The first gear of a servo's reduction sits on the motor shaft. Heights are from the motor's front face.

- Shaft: 1.5 mm, knurled to 1.6 mm at its end, which is 2.7 mm up.
- Mating wheel: 64 teeth, module 0.25, 20 degrees, profile shift -0.3, centre 9.5 mm away, teeth from 1.5 to 2.3 mm up.
- The motor's nose reaches 0.9 mm; a fixed roof lies at 3.15 mm.
- Stall torque 5.3 mN m; 21,200 rpm unloaded, in grease.
- Moulded parts set the centre distance, which may be 0.05 mm out.
- 500,000 a year, at the lowest cost.

The centre distance leaves 12 teeth. At 20 degrees so few would be undercut, so the pinion takes a shift of +0.3, which matches the wheel's and keeps the centres at 9.5 mm. Each tooth is 0.035 mm thin, to allow for moulded centres.

The load is small: 5.3 mN m at 1.5 mm radius is 3.5 N. Brass is enough, and at half a million a year it pays to buy it as drawn pinion wire with the teeth already on. Each piece is then cut to length, bored and tumbled.

A length of 1.6 mm, set from 1.1 to 2.7 mm up, covers the wheel with 0.4 mm to spare at each end and clears both nose and roof. The bore is a plain 1.5 mm, so the shaft's knurl bites into it; 0.5 mm of brass remains under the tooth roots.

CAD program (CadQuery, mm):

```python
"""Motor pinion. Its lower end lies on z = 0, which is 1.1 mm above the motor's front face."""

import math
import cadquery as cq

STAGES = [(0.25, 12, 64, 0.3, 20), (0.3, 12, 48, 0, 25), (0.3, 12, 48, 0, 25), (0.4, 13, 42, 0, 25)]
BACKLASH = 0.035  # off each gear; it allows for moulded centres 0.05 off
MOTOR_PINION_L = 1.6
MOTOR_PINION_BORE = 1.5


def pinion(stage):
    """Module, teeth, shift and pressure angle of a stage's pinion."""
    module, teeth, _, shift, angle = STAGES[stage - 1]
    return module, teeth, shift, angle


def tip_d(module, teeth, shift, _angle):
    return module * (teeth + 2 + 2 * shift)


def gear_outline(z, module, teeth, shift, angle):
    """Involute teeth, 2.25 modules deep, with a tooth on +x."""
    alpha = math.radians(angle)
    pitch, tip = module * teeth / 2, tip_d(module, teeth, shift, angle) / 2
    base, root = pitch * math.cos(alpha), tip - 2.25 * module
    thickness = module * (math.pi / 2 + 2 * shift * math.tan(alpha)) - BACKLASH
    foot = max(base, root)
    middle = (foot + tip) / 2

    def flank(r, side, tooth):
        roll = math.acos(min(base / r, 1))
        half = thickness / (2 * pitch) + math.tan(alpha) - alpha - math.tan(roll) + roll
        turn = 2 * math.pi * tooth / teeth + side * half
        return r * math.cos(turn), r * math.sin(turn)

    outline = cq.Workplane("XY", origin=(0, 0, z)).moveTo(*flank(root, -1, 0))
    for k in range(teeth):
        turn = 2 * math.pi * k / teeth
        crest = (tip * math.cos(turn), tip * math.sin(turn))
        if root < foot:
            outline = outline.lineTo(*flank(foot, -1, k))
        outline = (
            outline.threePointArc(flank(middle, -1, k), flank(tip, -1, k))
            .threePointArc(crest, flank(tip, 1, k))
            .threePointArc(flank(middle, 1, k), flank(foot, 1, k))
        )
        if root < foot:
            outline = outline.lineTo(*flank(root, 1, k))
        outline = outline.lineTo(*flank(root, -1, k + 1))
    return outline.close()


result = (
    gear_outline(0, *pinion(1))
    .extrude(MOTOR_PINION_L)
    .faces(">Z")
    .workplane(origin=(0, 0, 0))
    .hole(MOTOR_PINION_BORE)
)
```
